- Joins a petrol engine to a reduction gearbox and encloses the electromagnetic clutch between them.
- Datum: the engine's flange face and shaft axis, y up. Engine side: a 41.28 mm centring bore, four M8 holes on a 92 mm circle at 45 degrees, shaft 19.05 mm.
- Gearbox side: joint face 122 mm out, outline 145 x 201 mm, M8 bolts at x ±56, y -80 and +84, 6 mm dowels at x ±65, y -45.
- The clutch is 102 mm across. Its 0.3 mm released gap lies 68 mm out and must be measured after assembly.
- A cable to the clutch coil enters about 100 mm out.
- Load: 20 kg of gearbox and pump, centred some 200 mm out, at 3 g; 8 N·m of torque.
- Outdoors, 2,000 a year.

Two faces must be parallel and centred on one shaft, with a deep round room between them. That is a casting: A356 aluminium from a gravity die, which 2,000 a year will pay for.

The bell has a 4 mm wall and 1.5 degrees of draft, opening toward the gearbox so that the core draws out. It leaves about 11 mm round the clutch. A 6 mm floor bolts to the engine and a 6 mm flange to the gearbox.

Both ends are faced. The spigot is turned to 41.25 mm, 0.03 under the engine's bore, so the bolts do not have to centre anything.

Three 10 mm holes level with the gap, one in each side and one below, let a feeler gauge in. Two, a quarter turn apart, would not show whether the gap is even: a tilt along the line midway between them reads the same in both, and both can read 0.3 mm while the clutch rubs on the far side. The third is opposite the one in the side; opposite the lower one it would let rain in. An M12 x 1.5 hole takes the cable's gland.

The overhung weight gives 118 N·m at 3 g. Over bolt rows 65 mm apart that is 0.9 kN on each upper bolt, which is light for M8.

The part in OpenSCAD (millimetres):

```openscad
// Clutch housing.

$fn = 96;
BELL_FN = 288;  // for the large radii
eps = 0.01;

SIDES = [-1, 1];  // either side of the shaft axis, in x and in y
CLEAR = [[5, 5.5], [6, 6.6], [8, 9], [10, 11], [16, 17]];
ENGINE_PCD = 92;
SPIGOT = [41.25, 3];
CLUTCH_Z = 68;
BELL_BOLTS = [for (s = SIDES, t = SIDES) [s * ENGINE_PCD / sqrt(8), t * ENGINE_PCD / sqrt(8)]];
CASE = [148, 204, 39];
CASE_Y = 2;
CASE_WALL = 4;
STOCK = 1.2;
BELL_R = 66;
BELL_END = 122;
GAUGE_D = 10;
CASE_SCREWS = [for (s = SIDES, t = SIDES) [s * 56, CASE_Y + t * 82]];
DOWELS = [for (s = SIDES) [s * 65, -45]];
LEAD_AT = [-BELL_R - 1.7, 0, 100];

FLOOR = 6;
FLANGE = 6;
DRAFT = 1.5;
SLOPE = tan(DRAFT);
FILLET = 2;

// Radius at height z of a round body that narrows from the bell's end down
function drafted_r(top_r, z) = top_r - (BELL_END - z) * SLOPE;

function arc(centre, r, from, to, steps = 24) = [
    for (i = [0 : steps])
        let (a = from + (to - from) * i / steps)
        centre + r * [cos(a), sin(a)]
];

// The flange narrows away from the joint face, which is machined back by STOCK
module flange() {
    inset = 1.5 + STOCK * tan(3);
    corner_r = CASE[2] - inset;
    hull()
        for (s = SIDES, t = SIDES)
            translate([
                s * (CASE[0] / 2 - CASE[2]),
                CASE_Y + t * (CASE[1] / 2 - CASE[2]),
                BELL_END - FLANGE
            ])
                cylinder(h = FLANGE, r1 = corner_r - FLANGE * tan(3), r2 = corner_r, $fn = BELL_FN);
}

// Outside of the bell, with the fillet under the flange
module bell() {
    top_r = BELL_R + 2;
    z = BELL_END - FLANGE - FILLET;
    r = drafted_r(top_r, z) + FILLET / cos(DRAFT);
    rotate_extrude($fn = BELL_FN)
        polygon(concat(
            [[0, 0], [drafted_r(top_r, 0), 0]],
            arc([r, z], FILLET, 180 - DRAFT, 90),
            [[r, BELL_END], [0, BELL_END]]
        ));
}

// Inside of the bell, with the fillet around the floor
module cavity() {
    top_r = BELL_R + 2 - CASE_WALL - STOCK * SLOPE;
    z = FLOOR + FILLET;
    r = drafted_r(top_r, z) - FILLET / cos(DRAFT);
    rotate_extrude($fn = BELL_FN)
        polygon(concat(
            [[0, FLOOR]],
            arc([r, z], FILLET, -90, -DRAFT),
            [[drafted_r(top_r, BELL_END + eps), BELL_END + eps], [0, BELL_END + eps]]
        ));
}

module clutch_casting() {
    difference() {
        union() {
            bell();
            flange();
        }
        cavity();
    }
}

// A hole down from z = 0, open at both ends
module hole(d, depth) {
    translate([0, 0, -depth - eps])
        cylinder(h = depth + 2 * eps, d = d);
}

module housing() {
    difference() {
        union() {
            clutch_casting();
            translate([0, 0, -SPIGOT[1]])
                cylinder(h = SPIGOT[1] + eps, d = SPIGOT[0], $fn = BELL_FN);
        }

        translate([0, 0, FLOOR]) {
            hole(25, FLOOR + SPIGOT[1]);
            for (p = BELL_BOLTS)
                translate(p) hole(lookup(8, CLEAR), FLOOR);
        }

        translate([0, 0, BELL_END]) {
            for (p = CASE_SCREWS)
                translate(p) hole(lookup(8, CLEAR), FLANGE);
            for (p = DOWELS)
                translate(p) hole(6.05, 6);
        }

        // Gauge holes: one in each side and one below, to show a tilt in any direction
        for (s = SIDES)
            translate([s * (BELL_R + 1), 0, CLUTCH_Z])
                rotate([0, -s * 90, 0])
                    cylinder(h = 10, d = GAUGE_D);
        translate([0, -BELL_R - 1, CLUTCH_Z])
            rotate([-90, 0, 0])
                cylinder(h = 10, d = GAUGE_D);

        translate(LEAD_AT - [1, 0, 0])
            rotate([0, 90, 0])
                cylinder(h = 10, d = 12);  // M12 x 1.5
    }
}

housing();
```
